Pairs of these bars grip a live busbar, and so hang a 2.5 kg current transformer on it. Datum: middle of the bar.

- Two upright M5 steel rods pass through at x = ±74. Nuts, 8 mm across flats, press from above and below.
- The busbar is either 125 wide and flat, or 10 wide and on edge at x = 0. In the second case each rod pulls with 150 N.
- The busbar carries 1000 A AC at up to 720 V. The bar must insulate it from the rods and must not complete a steel ring round it.
- The case's face has raised spots 9.2 mm from the rods' centre line.
- At the ends of travel, lugs on the case leave 163 mm of length.
- Each bar may be up to 14 mm high, so that a pair can open to 100 mm.
- The busbar runs warm.

Make 24,000 a year.

Steel is ruled out by the magnetic ring and the voltage. The bar needs an insulator that stays stiff on a warm busbar, so I choose GPO-3, a glass-polyester laminate. A plain rectangle can be sawn from sheet strip and drilled in a jig, with no mould.

The upright busbar sets the section, since it loads the bar at mid-span: 150 N x 74 mm = 11,100 Nmm. A section of 15 x 8 mm has a modulus of 15 x 8² / 6 = 160 mm³, which gives 69 MPa. I take that as the working limit. A flat busbar bears close to the rods and bends the bar far less for the same pull.

Half the width is 7.5 mm, which clears the raised spots by 1.7 mm. The length is 161 mm, 1 mm clear of the lugs at each end. The holes are 5.5 mm, so the bar slides freely on the rods, and 3.75 mm of laminate remains beyond each.

CAD program (FreeCAD, mm):

```python
"""Clamp bar. The origin is the middle of its underside, 4 mm below the middle of the bar."""

import FreeCAD as App
import Part
from FreeCAD import Vector

ROD_X = 74
ROD_HOLE = 5.5
BAR_L = 161
BAR_W = 15
BAR_T = 8

bar = Part.makeBox(BAR_L, BAR_W, BAR_T, Vector(-BAR_L / 2, -BAR_W / 2, 0))
holes = [
    Part.makeCylinder(ROD_HOLE / 2, BAR_T + 2, Vector(x, 0, -1))
    for x in (-ROD_X, ROD_X)
]

result = bar.cut(holes)
Part.show(result)
```
